Design the sleeve that hides the left upper arm of a humanlike delivery robot. x is from the robot's middle, z from the floor, y from the arm's mid-plane with the rear positive.

- Its inner side lies against the body along a line through x = 85, z = 977, leaning outward by 17° toward the floor. At the top the chest bulges 4 mm into it, at 78 mm radius.
- It hides a steel tube, 20 mm wide and 30 mm fore and aft, from x = 168, z = 799 up to x = 122, z = 950.
- A forearm tube leaves it forward: x 158 to 178, z 769 to 799.
- Outer face at x = 189 at the elbow, with two M3 screws at z = 784, y = ±11. They pass through an 8.5 mm spacer into the forearm tube.
- One M4 screw in the rear at x = 119, z = 954. It enters a lug of the steel shoulder plate, which lies on the arm tube from z = 950 to 958 and reaches out to x = 138. The plate has a lug to the front and one to the rear, x 112 to 126, each ending 0.15 mm from the sleeve's wall.
- It goes on sideways after the frame is fitted.
- Wiped daily; carries no tray load. 150 a year.

Since the sleeve goes on sideways and its inner side is hidden by the body, it can be an open tray shape. That suits vacuum forming: ABS with a formed wall of 2.5 mm, pulled outward, with the rim as the trim line. It is 76 mm wide at the rim and roughly 60 mm deep; 3° of draft frees it from the tool, and 10 mm edge radii let the sheet stretch more evenly and leave no corners to trap dirt. The tool fills the sleeve's inside, so that the lugs and the spacer fit whatever the wall comes to. With the 25 mm that the tool runs on past the trim line, the sheet covers about 61,500 mm² over a foot of 19,800 mm², 3.1 times as much, so a 2.5 mm sheet drawn from that foot alone would average only 0.8 mm. Clamped 50 mm outside the foot, 63,000 mm² of sheet stretches to 104,700 mm², 1.7 times as much. Allow for a sheet of about 5 mm, which would average 3 mm, as the sides come out thinner than the outer face, and settle it by measuring the walls of the first forming.

The outer line bulges gently from the shoulder to x = 189 at the elbow. At the top a shallow arc of 78 mm radius, 4 mm deep, fits the rim round the chest.

The forearm tube is already there when the sleeve arrives, so a plain hole would not do. A slot runs in from the rim through the front wall, 1 mm clear of the tube above, below and at its outer side.

Three screws hold it: two M3 at the elbow and one M4 at the back of the shoulder. A groove 1.5 mm wide and 0.6 mm deep runs across the shoulder and down the front. It is milled when the sleeve is trimmed, as the tool shapes only the inner face and so fine a line would not print through the sheet.

The part in CadQuery (millimetres):

```python
"""Left upper arm. Its origin is the brief's x = 85, y = 0, z = 977; x runs down the rim, y to the rear and z outward from the rim."""

import math
import cadquery as cq

DRAFT = 3  # of all vacuum-formed shells
PAST = 25  # a forming tool runs on this far past the trim line
SIDES = (1, -1)  # toward the rear, then toward the front
CLEAR = {3: 3.4, 4: 4.5, 5: 5.5, 6: 6.6, 8: 9}
SPINE_Y = 40  # the arm's mid-plane, measured rearward from the robot's wheel axle
WALL = 2.5
BEAM = (164, 60, 12)
BEAM_Z = 938
BEAM_TOP = BEAM_Z + BEAM[2]
ARM_SLANT, ARM_W, ARM_EDGE, SHOULDER = 17, 76, 10, (85, 977)  # the shell's rim passes through SHOULDER (x, z)
ARM_SADDLE = (78, 4)  # radius and depth of the cut by which the arm's top fits round the chest
ARM_OUTLINE = [(147, 977), (173, 905), (189, 822), (189, 756)]  # x, z
ARM_SEAM, GROOVE = (143, 960, 16, 806), (1.5, 0.6)  # in the arm's front: x where it starts, z of its level run, its distance from the rim, z where it ends; width and depth
TUBE_W = 20
TUBE_H = 30
ARM_X = 168
FOREARM_Z = 769
FOREARM_TOP = FOREARM_Z + TUBE_H
SHOULDER_PLATE = (38, 138, 44, 8)
SHOULDER_LUG = (112, 126)
ELBOW_SCREW_Y = 11


def tan(degrees):
    return math.tan(math.radians(degrees))


def inset(points, by):
    """The clockwise polygon with each side moved inward."""
    moved = []
    for a, b, c in zip(points[-1:] + points[:-1], points, points[1:] + points[:1]):
        u, v = ((cq.Vector(*q) - cq.Vector(*p)).normalized().cross(cq.Vector(0, 0, 1)) for p, q in ((a, b), (b, c)))
        moved.append((cq.Vector(*b) + (u + v) * (by / (1 + u.dot(v)))).toTuple()[:2])
    return moved


ARM_PLACE = cq.Location((SHOULDER[0], SPINE_Y, SHOULDER[1]), (0, 1, 0), 90 - ARM_SLANT)
ELBOW_X = ARM_OUTLINE[-1][0]
ARM_NOTCH = (ARM_X + TUBE_W / 2 + 1, FOREARM_Z - 1, FOREARM_TOP + 1)  # x of its floor, z from and to


def local(x, z):
    """The arm's own x and z of a point in the robot's frame."""
    return (ARM_PLACE.inverse * cq.Location((x, SPINE_Y, z))).toTuple()[0][::2]


def upper_arm_body(depth=0):
    """The left upper arm, less depth: z is the pull, outward from the rim that lies against the chest."""
    top, *curve, low = (local(*p) for p in ARM_OUTLINE)
    foot = -PAST - depth
    points = [(foot * tan(ARM_SLANT), foot), top, *curve, low, (low[0] + (low[1] - foot) * tan(DRAFT), foot)]
    corners = inset(points, depth)
    arm = cq.Workplane("XZ", origin=(0, ARM_W, 0)).polyline(corners).close().extrude(2 * ARM_W)
    for (x, z), r in zip(corners[2:4], (300, 60)):
        arm = arm.edges(cq.selectors.NearestToPointSelector((x, 0, z))).fillet(r - depth)

    half = lambda z: ARM_W / 2 - z * tan(DRAFT) - depth
    section = [(s * half(z), z) for s, z in ((1, -40), (1, 80), (-1, 80), (-1, -40))]
    arm = arm.intersect(cq.Workplane("YZ", origin=(-300, 0, 0)).polyline(section).close().extrude(600))

    # all but the foot and the lines across the outer face where its curves begin and end
    return (
        arm.edges()
        .filter(
            lambda e: e.Center().z > 1 - PAST
            and (abs(e.Center().y) > 1 or not top[0] + 20 < e.Center().x < low[0] - 5)
        )
        .fillet(ARM_EDGE - depth)
    )


ARM_FRONT = cq.Plane(origin=(0, -ARM_W / 2, 0), xDir=(1, 0, 0), normal=(0, -1, tan(DRAFT)))


def arm_seam():
    """The line that parts the shoulder's band and the inner border from the arm's front, on that face."""
    x, top, border, low = ARM_SEAM
    beside_rim = lambda z: (SHOULDER[0] + (SHOULDER[1] - z) * tan(ARM_SLANT) + border / math.cos(math.radians(ARM_SLANT)), z)
    return [local(*p) for p in ((x, top), beside_rim(top), beside_rim(low))]


def make_left_upper_arm():
    arm = (
        upper_arm_body()
        .intersect(cq.Workplane("XY", origin=(125, 0, 45)).box(350, 100, 90))
        .cut(upper_arm_body(WALL))
    )

    # the forearm tube leaves here
    x, low, high = ARM_NOTCH
    notch = ARM_PLACE.inverse * cq.Location((x - 25, SPINE_Y - ARM_W / 2, (low + high) / 2))
    arm = arm.cut(cq.Workplane(cq.Plane(notch)).box(50, ARM_W, high - low))

    saddle = cq.Workplane("YZ", origin=(-15, 0, ARM_SADDLE[1] - ARM_SADDLE[0])).circle(ARM_SADDLE[0]).extrude(30)
    arm = arm.cut(saddle)

    seam = arm_seam()
    for a, b in zip(seam, seam[1:]):
        dx, dy = b[0] - a[0], b[1] - a[1]
        arm = arm.cut(
            cq.Workplane(ARM_FRONT)
            .pushPoints([((a[0] + b[0]) / 2, (a[1] + b[1]) / 2)])
            .slot2D(math.hypot(dx, dy) + GROOVE[0], GROOVE[0], math.degrees(math.atan2(dy, dx)))
            .extrude(GROOVE[1], both=True)
        )

    # elbow screws
    elbow = ARM_PLACE.inverse * cq.Location((ELBOW_X + 3, SPINE_Y, FOREARM_Z + TUBE_H / 2), (0, 1, 0), 90)
    arm = arm.cut(
        cq.Workplane(cq.Plane(elbow))
        .pushPoints([(0, s * ELBOW_SCREW_Y) for s in SIDES])
        .circle(CLEAR[3] / 2)
        .extrude(-9)
    )

    # shoulder screw, in the rear wall, level with the middle of the shoulder plate
    u, w = local(sum(SHOULDER_LUG) / 2, BEAM_TOP + SHOULDER_PLATE[3] / 2)
    rear = cq.Plane(origin=(u, ARM_W / 2 - w * tan(DRAFT), w), xDir=(1, 0, 0), normal=(0, 1, tan(DRAFT)))
    return arm.cut(cq.Workplane(rear).workplane(offset=3).circle(CLEAR[4] / 2).extrude(-9))


result = make_left_upper_arm()
```
